The front end of a robot's wrist motor needs a shield that carries the shaft's front bearing and bolts the motor to the wrist. Taking the mounting face as zero, the wrist has a 95 mm bore, 10 mm deep, in front of it and four M8 threads on a 165 mm circle, in a gap 146 mm wide. The motor's housing meets the shield 18 mm behind, with a 115.1 mm bore and four M5 threads on a 130 mm circle, in line with the M8 ones. The bearing, 25 x 52 x 15 mm, lies 7 to 22 mm behind the face, and a 25 x 40 x 7 mm shaft seal in front of it keeps the reducer's grease out. Peak torque is 17 N m; 1,500 are made a year.

One casting has to centre three things on one axis: wrist, housing and bearing. It is gravity die-cast in A356, then turned, so that a 94.96 mm pilot, a 115.06 mm spigot and the bearing seat run true to each other.

The seat is 0.025 mm under the bearing's size and grips its outer ring against a shoulder, which fixes the shaft endways. The seal sits in a 40 mm bore inside the pilot, and a groove round the pilot takes an O-ring.

The flange is 140 mm square, which leaves 3 mm on each side in the gap, with its corners cut to 190 mm across. They hold the 9 mm holes for the M8 screws. The M5 screws come from the front, with their heads sunk 7 mm, so the mounting face still lies flat.

The part in CadQuery (millimetres):

```python
"""Wrist motor shield."""

import math
import cadquery as cq

DRAFT = 1.5  # degrees, on the cast sides
LEAD_IN = 0.8  # chamfer at every seat and spigot
SLIP = 0.04
BOND = 0.1
SEAT = 0.025
CLEAR = {3: 3.4, 4: 4.5, 5: 5.5, 6: 6.6, 8: 9, 10: 11, 12: 13.5, 16: 17.5, 20: 22, 24: 26}


class Motor:
    """A servo motor along z, its flange face on z = 0 and its shaft toward -z."""
    flange = 140
    flange_d = 190
    bolt_circle = 165
    bolt = 8
    pilot = 95
    stator = (115, 72, 50)  # outside, bore, stack
    front = (25, 52, 15)  # bearings: bore, outside, width
    seal_d = 40
    tie_circle = 130
    tie = 5


SHIELD = 18
PILOT_LENGTH = 8
SPIGOT = 4
SLOPE = math.tan(math.radians(DRAFT))


def octagon(across, corner):
    half = across / 2
    short = half - corner
    points = [(half, short), (short, half), (-short, half), (-half, short),
              (-half, -short), (-short, -half), (short, -half), (half, -short)]
    return cq.Sketch().polygon(points + points[:1]).vertices().fillet(min(10, round(corner)))


def flange_plan(motor, z):
    plan = octagon(motor.flange - 2 * SLOPE * (SHIELD - z), motor.flange - motor.flange_d / math.sqrt(2))
    return plan.moved(cq.Location(cq.Vector(0, 0, z)))


def o_ring_groove(d, middle):
    """For a cord of 2.5, squeezed to 2."""
    return d - 4, middle - 1.6, middle + 1.6


def shield_shape(motor):
    """Radius and height of each corner, to be revolved about z."""
    top = SHIELD + SPIGOT
    shoulder = top - motor.front[2]
    pilot = (motor.pilot - SLIP) / 2
    body = (motor.flange - 8) / 2
    spigot = (motor.stator[0] + BOND - SLIP) / 2
    seal = motor.seal_d / 2
    relief = (motor.front[1] - 8) / 2
    seat = (motor.front[1] - SEAT) / 2
    groove_d, groove_from, groove_to = o_ring_groove(motor.pilot, -PILOT_LENGTH / 2)
    outer = [
        (pilot - LEAD_IN, -PILOT_LENGTH),
        (pilot, -PILOT_LENGTH + LEAD_IN),
        (pilot, groove_from),
        (groove_d / 2, groove_from),
        (groove_d / 2, groove_to),
        (pilot, groove_to),
        (pilot, 0),
        (body, 0),
        (body, SHIELD),
        (spigot, SHIELD),
        (spigot, top - LEAD_IN),
        (spigot - LEAD_IN, top),
    ]
    inner = [
        (seal + LEAD_IN, -PILOT_LENGTH),
        (seal, -PILOT_LENGTH + LEAD_IN),
        (seal, shoulder - 2 - LEAD_IN),
        (seal + LEAD_IN, shoulder - 2),
        (relief, shoulder - 2),
        (relief, shoulder - LEAD_IN),
        (relief + LEAD_IN, shoulder),
        (seat, shoulder),
        (seat, top - LEAD_IN),
        (seat + LEAD_IN, top),
    ]
    return outer + inner[::-1]


motor = Motor()

turned = cq.Workplane("XZ").polyline(shield_shape(motor)).close().revolve(360, (0, 0, 0), (0, 1, 0))

shield = (
    cq.Workplane("XY")
    .placeSketch(flange_plan(motor, 0), flange_plan(motor, SHIELD))
    .loft()
    .cut(cq.Workplane("XY").circle((motor.flange - 14) / 2).extrude(SHIELD))
    .union(turned)
)

# flange screws
shield = (
    shield.copyWorkplane(cq.Workplane("XY", origin=(0, 0, SHIELD)))
    .polarArray(motor.bolt_circle / 2, 45, 360, 4)
    .hole(CLEAR[motor.bolt])
)

# housing screws
shield = (
    shield.copyWorkplane(cq.Workplane("YX"))
    .polarArray(motor.tie_circle / 2, 45, 360, 4)
    .cboreHole(CLEAR[motor.tie], motor.tie + 5, 7)
)

result = shield
```
